This cover closes a floor robot's left wheel well and completes the bearings of the wheel's trailing arm. Coordinates are mm left and rearward of the robot's centre; heights are from the floor. The well's wall ends at height 34; inside it spans 99 to 142 by −70.5 to 38, but only to 124 behind 25. Screw bosses stand at (112, 44.7), (92.3, −33) and (148.7, −8). The arm's journals, 27.6 mm at 99 and 8 mm at 142, turn at −54, height 34. The tyre, 68 by 18 mm, centres on (112.5, 0). The gear case beside it reaches height 58, and 55 over the axle. The deck is at 70.3. The arm stops raised, under 60 N, and after 28° of drop. Its 6 mm horn rises through the cover; a 17 N spring runs from it to (130.7, 21.5) at height 66. A lift switch, 12.8 by 6.5 by 5.8 mm, sits at (117.5, −63, 60.1). 200,000 yearly.

One ABS moulding does all of this, because every feature can be drawn up or down. Its 2.2 mm walls continue the well's, and its lower edge forms the upper halves of both bearings, with 0.3 mm of play on the diameter. Three ears take the screws.

The roof lies at 60 to 62 mm, lower than the tyre's top at 68 mm. The tyre therefore passes through a window, and a collar round it rises to 0.2 mm below the deck to keep dirt in the well.

Two ribs, 6 mm ahead of the axle and 4 mm behind it, stop the raised gear case, so the load does not bend the arm between pivot and axle. The rear end of the horn's slot stops the drop.

The spring hooks on a 4.1 mm post, braced by ribs up to the hook. Even unbraced it would see only 17 × 4 / 6.7 = 10 MPa. The switch is pressed into a pocket, on ledges that set its height.

The model, in FreeCAD:

```python
"""Left wheel housing."""

import math
import FreeCAD as App
import Part
from FreeCAD import Vector

WALL, DRAFT = 2.2, 0.6
COVE = 1
THIN_COVE = 0.8
CLEAR = 3.2
PRESS = 0.06
DECK_Z = 70.3
SWITCH_L = 12.8
SWITCH_W = 5.8
SWITCH_TIP = (9, 3.5)
SWITCH_PRESSED = 0.9  # height of the leaf's tip when pressed; it trips at 1.8
WHEEL_D = 68
AXLE_Z = WHEEL_D / 2
ARM_X, ARM_L, DROP = 122.5, 54, 28
WELL_X, WELL_Y, WELL_STEP = (99, 142), (-70.5, 38), (124, 25)
HOOD_Z, HOOD_EARS = 60, [((112, 44.7), 270), ((92.3, -33), 0), ((148.7, -8), 180)]  # place, way to the wall
JOURNAL_D, STUB_D = 27.6, 8
HORN_R = 33
HORN_W = 6
HORN_PEG_D = 3.2
SPRING_X = 130.7
SPRING_POST_Y = 21.5
SPRING_POST_D = 4
HORN_STOP_R, DROP_SWITCH, UP_STOPS = 28.5, (117.5, -ARM_L - SWITCH_TIP[0]), (-6, 4)
CAM_R = 25.2
PINION, FINE_WHEEL, COARSE_PINION = (0.6, 12, 0.3), (0.6, 48, -0.3), (0.8, 12, 0.3)
WHEEL_GEAR = (0.8, 45, -0.3)
CASE_WALL = 1.8
FINE_W, COARSE_W, GEAR_GAP = 3.3, 4.6, 0.4
TIER = [2.3, 2.3 + FINE_W + GEAR_GAP, 2.3 + 2 * (FINE_W + GEAR_GAP)]


def polar(angle, r, about=(0, 0)):
    return (about[0] + r * math.cos(math.radians(angle)), about[1] + r * math.sin(math.radians(angle)))


def heading(a, b):
    return math.degrees(math.atan2(b[1] - a[1], b[0] - a[0]))


def centres(a, b):
    return a[0] * (a[1] + b[1]) / 2


def tip(gear):
    return gear[0] * (gear[1] / 2 + 1 + gear[2])


def meet(a, ra, b, rb):
    """The point ra from a and rb from b, to the right of the way from a to b."""
    d = math.dist(a, b)
    return polar(heading(a, b) - math.degrees(math.acos((ra * ra + d * d - rb * rb) / (2 * ra * d))), ra, a)


AXLE = (ARM_L, 0)
FIRST = polar(22, centres(PINION, FINE_WHEEL))
SECOND = meet(FIRST, centres(PINION, FINE_WHEEL), AXLE, centres(COARSE_PINION, WHEEL_GEAR))
ARM_DEPTH = TIER[2] + COARSE_W + 0.7
HORN_ANGLE = 90 + DROP / 2
DROP_SWITCH_Z = AXLE_Z + CAM_R + SWITCH_PRESSED


def poly(points, r=0, inset=0):
    """A wire with square corners, listed anticlockwise, rounded by r and then moved inwards by inset."""
    points = [Vector(*p) for p in points]
    corners, arcs = [], []
    for a, p, b in zip(points[-1:] + points[:-1], points, points[1:] + points[:1]):
        way_in, way_out = (p - a).normalize(), (b - p).normalize()
        turn = 1 if way_in.cross(way_out).z > 0 else -1
        inwards = way_out - way_in
        corner = p + inwards * (turn * inset)
        radius = r - turn * inset
        middle = p + inwards * (r - radius / math.sqrt(2))
        corners.append(corner)
        arcs.append((corner - way_in * radius, middle, corner + way_out * radius))
    if not r:
        return Part.makePolygon(corners + corners[:1])
    edges = []
    for arc, following in zip(arcs, arcs[1:] + arcs[:1]):
        edges.append(Part.Arc(*arc).toShape())
        edges.append(Part.LineSegment(arc[2], following[0]).toShape())
    return Part.Wire(edges)


def rect(x0, x1, y0, y1):
    return [(x0, y0), (x1, y0), (x1, y1), (x0, y1)]


def tile(w, h, at):
    return rect(at[0] - w / 2, at[0] + w / 2, at[1] - h / 2, at[1] + h / 2)


def hull(*circles):
    """A belt round circles (x, y, r), listed anticlockwise."""
    ways = [heading(a, b) - math.degrees(math.acos((a[2] - b[2]) / math.dist(a[:2], b[:2]))) for a, b in zip(circles, circles[1:] + circles[:1])]
    edges = []
    for k, (c, following) in enumerate(zip(circles, circles[1:] + circles[:1])):
        sweep = (ways[k] - ways[k - 1]) % 360
        edges.append(Part.Arc(*(Vector(*polar(ways[k] - sweep * f, c[2], c)) for f in (1, 0.5, 0))).toShape())
        edges.append(Part.LineSegment(Vector(*polar(ways[k], c[2], c)), Vector(*polar(ways[k], following[2], following))).toShape())
    return Part.Wire(edges)


def slot(w, a, b):
    return hull((*a, w / 2), (*b, w / 2))


def pad(points, z0, z1, r=0, draft=DRAFT):
    """Extrudes an outline from z0 to z1; it narrows on the way by the draft."""
    inset = abs(z1 - z0) * math.tan(math.radians(draft))
    start = poly(points, r).translated(Vector(0, 0, z0))
    end = poly(points, r, inset).translated(Vector(0, 0, z1))
    return Part.makeLoft([start, end], True, True)


def block(points, z0, z1, r=0):
    """An extrusion without draft."""
    return Part.Face(poly(points, r)).extrude(Vector(0, 0, z1 - z0)).translated(Vector(0, 0, z0))


def at_height(shape, z):
    return [e for e in shape.Edges if all(abs(v.Z - z) < 0.01 for v in e.Vertexes)]


ACROSS = App.Rotation(Vector(1, 1, 1), 120)  # x to y, y to z, z to x


def wheel_well(grow=0):
    (x0, x1), (y0, y1), (xs, ys) = WELL_X, WELL_Y, WELL_STEP
    return [(x0 - grow, y0 - grow), (x1 + grow, y0 - grow), (x1 + grow, ys + grow), (xs + grow, ys + grow), (xs + grow, y1 + grow), (x0 - grow, y1 + grow)]


ROOM = 0.8 + CASE_WALL


def case_outline(circles, grow=0):
    return hull(*((*at, r + grow) for at, r in circles))


ARM_CIRCLES = [((0, 0), 13.5), (SECOND, tip(FINE_WHEEL) + ROOM), (AXLE, tip(WHEEL_GEAR) + ROOM), (FIRST, tip(FINE_WHEEL) + ROOM)]
HORN_PEG = polar(HORN_ANGLE, HORN_R)
HOOD_TOP = HOOD_Z + 2
HORN_TRAVEL = HORN_STOP_R * math.sin(math.radians(DROP / 2)) + HORN_W / 2
SPRING_FROM = (HORN_PEG[0] - ARM_L + HORN_PEG_D / 2, AXLE_Z + HORN_PEG[1])
SPRING_WIRE = 0.8


def tyre_window(grow=0):
    return rect(WELL_X[0] + 2.6 - grow, ARM_X + 0.6 + grow, -25 - grow, 25 + grow)


pivot, (x0, x1), post = (-ARM_L, AXLE_Z), WELL_X, (SPRING_X, SPRING_POST_Y)

# the raised gear case lies against these ribs, right over the axle
case_inset = ARM_DEPTH * math.tan(math.radians(0.8))
case = Part.makeLoft([case_outline(ARM_CIRCLES), case_outline(ARM_CIRCLES, -case_inset).translated(Vector(0, 0, ARM_DEPTH))], True, True)
case.Placement = App.Placement(Vector(ARM_X, *pivot), ACROSS)
case_end_x = ARM_X + ARM_DEPTH - 0.6
case_end = Part.Face(case_outline(ARM_CIRCLES)).extrude(Vector(0, 0, x1 + 2 - case_end_x))
case_end.Placement = App.Placement(Vector(case_end_x, pivot[0], pivot[1] + 0.6), ACROSS)
up_stops = [
    pad(tile(x1 - ARM_X - 1, 2, ((x1 + ARM_X + 3) / 2, y)), HOOD_Z, AXLE_Z + 19).cut(case).cut(case_end)
    for y in UP_STOPS
]

# hood, with the wall round the tyre's window
part = pad(wheel_well(WALL), AXLE_Z, HOOD_TOP, 1.5 + WALL)
window_wall = pad(tyre_window(1.6), HOOD_TOP, DECK_Z - 0.2, 1.5 + 1.6)
window_wall = window_wall.cut(pad(tyre_window(), HOOD_TOP, DECK_Z - 0.2, 1.5, -DRAFT))
part = part.fuse(window_wall).removeSplitter()
wall_foot = [e for e in at_height(part, HOOD_TOP) if 99 < e.CenterOfMass.x < 125 and abs(e.CenterOfMass.y) < 27]
part = part.makeFillet(THIN_COVE, wall_foot)

for at, way in HOOD_EARS:
    ear = Part.Face(slot(8, at, polar(way, 3, at))).extrude(Vector(0, 0, WALL))
    part = part.fuse(ear.translated(Vector(0, 0, AXLE_Z)))

basin = pad(wheel_well(), AXLE_Z, HOOD_Z, 1.5)
basin = basin.makeFillet(COVE, at_height(basin, HOOD_Z))
part = part.cut(basin)

post_h = DECK_Z - 0.2 - HOOD_TOP
post_r = (SPRING_POST_D + 0.08) / 2
brace_top = SPRING_FROM[1] - SPRING_WIRE
part = part.multiFuse(up_stops + [
    Part.makeCone(post_r, post_r - post_h * math.tan(math.radians(DRAFT)), post_h, Vector(*post, HOOD_TOP)),  # the deck closes over it
    pad(tile(9, 1.6, post), HOOD_TOP, brace_top),  # brace it up to the hook
    pad(tile(1.6, 5, (SPRING_X, SPRING_POST_Y + 2.5)), HOOD_TOP, brace_top),
    block(tile(SWITCH_W + 2.6, SWITCH_L + 2.6, DROP_SWITCH), HOOD_TOP, HOOD_TOP + 0.9),
]).removeSplitter()

horn_slot = rect(ARM_X - 0.5, ARM_X + 13.2, -ARM_L - HORN_TRAVEL - 1, -ARM_L + HORN_TRAVEL)  # the horn stops only the drop
part = part.cut(block(horn_slot, HOOD_Z - 1, HOOD_TOP))
part = part.cut(block(tyre_window(), HOOD_Z - 1, HOOD_TOP + THIN_COVE, 1.5))
part = part.cut(block(tile(SWITCH_W - PRESS, SWITCH_L, DROP_SWITCH), HOOD_Z - 1, HOOD_TOP + 3))
part = part.fuse(block(tile(SWITCH_W + 2.6, 4, DROP_SWITCH), DROP_SWITCH_Z - 1, DROP_SWITCH_Z))  # the switch's ledges
part = part.cut(block(tile(4.2, 14, (DROP_SWITCH[0], DROP_SWITCH[1] + 4)), HOOD_Z - 3, HOOD_TOP + 3))  # for its leaf

for d, x in ((JOURNAL_D, x0 - 3), (STUB_D, x1 - 1)):
    bearing = Part.makeCylinder((d + 0.3) / 2, 4)
    bearing.Placement = App.Placement(Vector(x, *pivot), ACROSS)
    part = part.cut(bearing)
for at, _ in HOOD_EARS:
    part = part.cut(Part.makeCylinder(CLEAR / 2, WALL, Vector(*at, AXLE_Z)))

result = part.removeSplitter()
Part.show(result)
```
